- Pressed by thumb to lift a half nut off the lead screw of a laboratory syringe pump, and held in while the carriage is slid by hand.
- Sits on the end of a sliding bar that ends in an M4 stud, 6 mm long.
- Works in a round well in the carriage's front face, 13 mm in diameter and 3.7 mm deep. In the well's floor is the bar's 11 mm bore, with a 0.3 mm × 45 degree lead-in.
- At rest the button's inner face is 1.7 mm in front of that floor. It must stop the bar after 2.0 mm of travel, and centre it there.
- Spring force 8.4 N at rest, 10.8 N pressed.
- Up to 15 mm may stand out from the carriage.
- Gloves, solvents and wet wipes; 400 a year.

The stop is the point of this part. A 12 mm cylinder with a 0.5 mm chamfer has an inner face of 11 mm, which enters the lead-in by its full 0.3 mm and seats cone on cone. With the 1.7 mm gap that makes the 2.0 mm, and the cone centres the bar at the same time. In the 13 mm well the button has 0.5 mm clear all round.

It is 10.5 mm long. At rest 2 mm lie in the well and 8.5 mm stand out; pressed, 6.5 mm still do, so the thumb never meets the carriage. The outer edge has the same chamfer.

I turn and tap it from 303 bar in one holding, then face it. Passivated stainless stands the wiping and needs no coating that the seat would wear off. The M4 thread is 7 mm deep for the 6 mm stud, and blind, so the front stays closed.

The model, in CadQuery:

```python
"""Release button."""

import cadquery as cq

PITCH = {3: 0.5, 4: 0.7, 5: 0.8, 6: 1.0}
NUT_STUD = 4
BUTTON_D = 12
BUTTON_L = 10.5
BUTTON_THREAD = 7


def drill_depth(size, thread):
    return thread + 2.5 * PITCH[size]


def tapped_hole(workplane, size, thread):
    return (
        workplane.cskHole(size, size + 0.2, 90, depth=thread)
        .faces("<Z")
        .workplane(origin=(0, 0, 0))
        .hole(size - PITCH[size], drill_depth(size, thread))
    )


button = (
    cq.Workplane("XY")
    .circle(BUTTON_D / 2)
    .extrude(BUTTON_L)
    .edges("%CIRCLE")
    .chamfer(0.5)
)
button = tapped_hole(
    button.faces("<Z").workplane(origin=(0, 0, 0)), NUT_STUD, BUTTON_THREAD
)

result = button
```
